When a robot gripper closes on a plastic microplate, this part lies between the aluminium finger and the plate's long side, 127.76 mm, whose skirt is 2.5 mm high and stands 1 mm proud of the wall above. It must keep the plate from slipping or being marked, while ledges on the fingers carry the weight, up to 0.5 kg. With the top of the ledge as datum, the finger's flat face is 70 mm long and 17 mm high, and the ledge sticks out 5.5 mm from it. The ledge must still reach at least 3 mm under the plate. The grip is 20 N, with peaks of 40 N. A gripper has two fingers, so 80 are used each year, and worn ones are replaced.

Since the ledges carry the weight, this piece only has to grip softly and even out small errors in the plate. Foam does both, and it can be peeled off and renewed.

Thickness is limited by the ledge. At 2 mm the pad leaves 5.5 − 2 = 3.5 mm of ledge under the plate, even before it is squeezed. The pad is 60 × 10 mm, so it fits on the finger's face with 5 mm free at each end. Stuck on 1 mm above the ledge, it first meets 1.5 mm of the skirt's height, at 20 / (60 × 1.5) = 0.22 MPa. The foam then gives until the wall above can share the load.

The corners have a 2 mm radius, because square corners of foam are the first to lift. It is cut from sheet by laser; 80 a year don't call for a die.

The model, in build123d:

```python
"""Finger pad. Datum: the middle of the face that is stuck to the finger, 6 mm above the top of the ledge; x along the finger, z toward the plate."""

from functools import cache
from build123d import *

UP = Vector(0, 0, 1)
FINGER_PAD = (2, 60, 10)


def size(span):
    return span[1] - span[0]


def about(middle, width):
    return middle - width / 2, middle + width / 2


def outline(*corners):
    """A sketch through the corners (u, v), or (u, v, radius) where one is rounded."""
    turn = sum(a[0] * b[1] - b[0] * a[1] for a, b in zip(corners, corners[1:] + corners[:1]))
    with BuildSketch(mode=Mode.PRIVATE) as s:
        Polygon(*[c[:2] for c in corners[::1 if turn > 0 else -1]], align=None)
        for c in corners:
            if len(c) > 2 and c[2]:
                fillet(s.vertices().sort_by_distance((c[0], c[1], 0))[0], c[2])
    return s.sketch


def oblong(us, vs, r=0):
    return outline((us[0], vs[0], r), (us[1], vs[0], r), (us[1], vs[1], r), (us[0], vs[1], r))


def along_z(sketch, zs, mode=Mode.ADD):
    """Extrudes a sketch in x and y."""
    extrude(Plane.XY.offset(zs[0]) * sketch, size(zs), dir=UP, mode=mode)


@cache
def make_finger_pad():
    with BuildPart() as p:
        along_z(oblong(about(0, FINGER_PAD[1]), about(0, FINGER_PAD[2]), 2), (0, FINGER_PAD[0]))
    return p.part


result = make_finger_pad()
```
